The battery bay of an unmanned aircraft closes with a top hatch. Rain runs down the hatch and would enter at the gap along its left edge.

Datum: x forward, y left from the centre line, z up.
- The hatch's lower edge runs straight from x = 69, z = 471 through x = 100, z = 466 to x = 377, z = 426, and on past the frame, where another strip lies behind it. The side panel ends 1.5 mm below it.
- Hatch and panel are both 1.5 mm thick and share one curved outer face, at about y = 126, 130 and 114 for x = 100, 210 and 377. It leans inward toward the top.
- A frame's rear face stands at x = 379.
- The part turns water back from the gap. It must let the hatch swing up freely and survive a knock from a battery being lifted out.
- Outdoor use; 40 a year.

The gap only needs a lip behind it, fixed to the panel and standing up inside the closed hatch. I make it a strip 18 mm high: 11 mm below the hatch's edge and 7 mm above. Less the 1.5 mm gap, that leaves 9.5 mm to bond to the panel.

The strip follows a face curved in two directions, so sintered PA12 suits it: the shape needs no tool, and the nylon bends under a knock. At 1.2 mm thick it takes little of the bay's width.

Its outer face lies 0.15 mm inside the panel's inner face, which is the bond line. The same offset parts it from the hatch, but sintering strays by about 0.3 mm, so the lip may touch: sand it where it rubs. It runs from x = 69, where the hatch's edge begins, to 377 and stops 2 mm short of the frame. Begun at x = 100, it would leave the rear 31 mm of the gap open, and rain would get in there. The gap slopes down toward the frame and leads its water to the 2 mm slit there, so I fill the slit with neutral-cure silicone sealant, flush with the lip's outer face, and let it cure with the hatch open, or it would stick the hatch down.

The part in CadQuery (millimetres):

```python
"""Aft sill left."""

import math
import cadquery as cq

GLUE = 0.15  # bond line
DRAFT = 2  # of the formed halves, degrees
PRINT_WALL = 1.2
# rows: x, half width, keel, widest line, top
POD_ROWS = ((-760, 62, 316, 391, 402), (-690, 92, 286, 402, 443), (-640, 111, 267, 410, 474), (-560, 135, 245, 417, 493), (-440, 156, 229, 423, 501),
            (-210, 165, 223, 430, 506), (40, 164, 222, 429, 504), (210, 153, 222, 414, 499), (380, 131, 224, 389, 482),
            (545, 103, 247, 359, 441), (660, 72, 283, 339, 392), (725, 42, 306, 328, 359), (750, 22, 313, 324, 341),
            (758, 10, 318, 323, 331), (760, 4, 320, 323, 326))
POD_FULL, POD_LEAN, POD_WALL, POD_STEP = (2.5, 4), (0.22, 0.25), 1.5, 22
HATCH_SILL, HATCH_SLOPE = (80, 0, 469), math.radians(8.2)
PACK_FRAME = 382
SILLS = ((69, PACK_FRAME - 5), (PACK_FRAME + 5, 570))  # from the hatch's rear corner; sealant fills the slit at the frame
HATCH_PLANE = cq.Plane(HATCH_SILL, xDir=(math.cos(HATCH_SLOPE), 0, -math.sin(HATCH_SLOPE)),
                       normal=(math.sin(HATCH_SLOPE), 0, math.cos(HATCH_SLOPE)))


def tan(degrees):
    return math.tan(math.radians(degrees))


def running(steps):
    """The distance run at each end of the steps, from 0."""
    run = [0]
    for step in steps:
        run.append(run[-1] + step)
    return run


def up_to(values, limit):
    """How many of the values are no greater than the limit."""
    return sum(value <= limit for value in values)


def faired(rows, count=900):
    """Rows at even steps, on curves that pass through the given ones and never overshoot them."""
    steps = [math.hypot(b[0] - a[0], max(abs(v - u) for u, v in zip(a[1:], b[1:]))) for a, b in zip(rows, rows[1:])]
    rates = [[(v - u) / h for u, v in zip(a, b)] for a, b, h in zip(rows, rows[1:], steps)]
    slopes = [rates[0], *([2 * p * q / (p + q) if p * q > 0 else 0 for p, q in zip(a, b)] for a, b in zip(rates, rates[1:])), rates[-1]]
    run, out = running(steps), []
    for i in range(count):
        s = i * run[-1] / (count - 1)
        k = min(up_to(run, s), len(steps)) - 1
        t, h = (s - run[k]) / steps[k], steps[k]
        out.append(tuple((1 + 2 * t) * (1 - t) ** 2 * a + t * (1 - t) ** 2 * h * p + t * t * (3 - 2 * t) * b + t * t * (t - 1) * h * q
                         for a, b, p, q in zip(rows[k], rows[k + 1], slopes[k], slopes[k + 1])))
    return out


POD = faired(POD_ROWS)


def row_at(x):
    """The row at x, and the slope of each of its sizes."""
    k = min(max(sum(row[0] < x for row in POD), 1), len(POD) - 1)
    slopes = [(v - u) / (POD[k][0] - POD[k - 1][0]) for u, v in zip(POD[k - 1], POD[k])]
    return [u + s * (x - POD[k - 1][0]) for u, s in zip(POD[k - 1], slopes)], slopes


def sunk(x, depth):
    """The section at x of the surface that lies depth under the hull's outside."""
    (_, w, keel, mid, top), (_, dw, dkeel, _, dtop) = row_at(x)
    return x, w - depth * math.hypot(1, dw, 0.4), keel + depth * math.hypot(1, dkeel), mid, top - depth * math.hypot(1, dtop)


def flank(row, upper, t):
    """y and z of a section's outline: t runs from 0 at the widest line to 1 at the top or keel."""
    _, w, keel, mid, top = row
    power, lean, high = POD_FULL[not upper], POD_LEAN[not upper], (top if upper else keel) - mid
    rise = math.sin(t * math.pi / 2) ** (2 / power)
    y = w * (1 - lean * rise) * math.cos(t * math.pi / 2) ** (2 / power) if t < 1 else 0
    return y, mid + (high - math.copysign(y * tan(DRAFT), high)) * rise


def quarter(row, upper):
    fine = [cq.Vector(row[0], *flank(row, upper, (1 - math.cos(k * math.pi / 160)) / 2)) for k in range(161)]
    run = running((b - a).Length for a, b in zip(fine, fine[1:]))
    points = [fine[0]]
    for k in range(1, 10):
        s = run[-1] * k / 10
        i = up_to(run, s) - 1
        points.append(fine[i] + (fine[i + 1] - fine[i]) * ((s - run[i]) / (run[i + 1] - run[i])))
    points.append(fine[-1])
    ways = [way.normalized() * (run[-1] / 10) for way in (fine[1] - fine[0], fine[-1] - fine[-2])]
    return cq.Edge.makeSpline(points, tangents=ways, parameters=list(range(11)), scale=False)


def hull_section(row):
    top, keel = quarter(row, True), quarter(row, False)
    return cq.Wire.assembleEdges([top, top.mirror("XZ"), keel.mirror("XZ"), keel])


def hull(x0, x1, depth=0):
    """The body from x0 to x1, depth under the outside."""
    fine = [row[0] for row in POD]
    first, last = max(up_to(fine, x0 - 2.5 * POD_STEP) - 1, 0), up_to(fine, x1 + 2.5 * POD_STEP) - 1
    count = max(round((fine[last] - fine[first]) / POD_STEP), 5) + 3
    stations = [fine[round(first + (last - first) * k / count)] for k in range(count + 1)]
    body = cq.Solid.makeLoft([hull_section(sunk(x, depth)) for x in stations])
    length = cq.Workplane("XY", origin=(x0, -300, 100)).box(x1 - x0, 600, 500, centered=False)
    return cq.Workplane(obj=body).intersect(length)


def sill(x0, x1):
    """A lip behind the gap along the front hatch, to turn the rain."""
    band = cq.Workplane(HATCH_PLANE).workplane(offset=-11).moveTo(300, 100).rect(800, 200).extrude(18)
    return (
        hull(x0, x1, POD_WALL + GLUE)
        .intersect(band)
        .cut(hull(x0 - 5, x1 + 5, POD_WALL + GLUE + PRINT_WALL))
    )


result = sill(*SILLS[0])
```
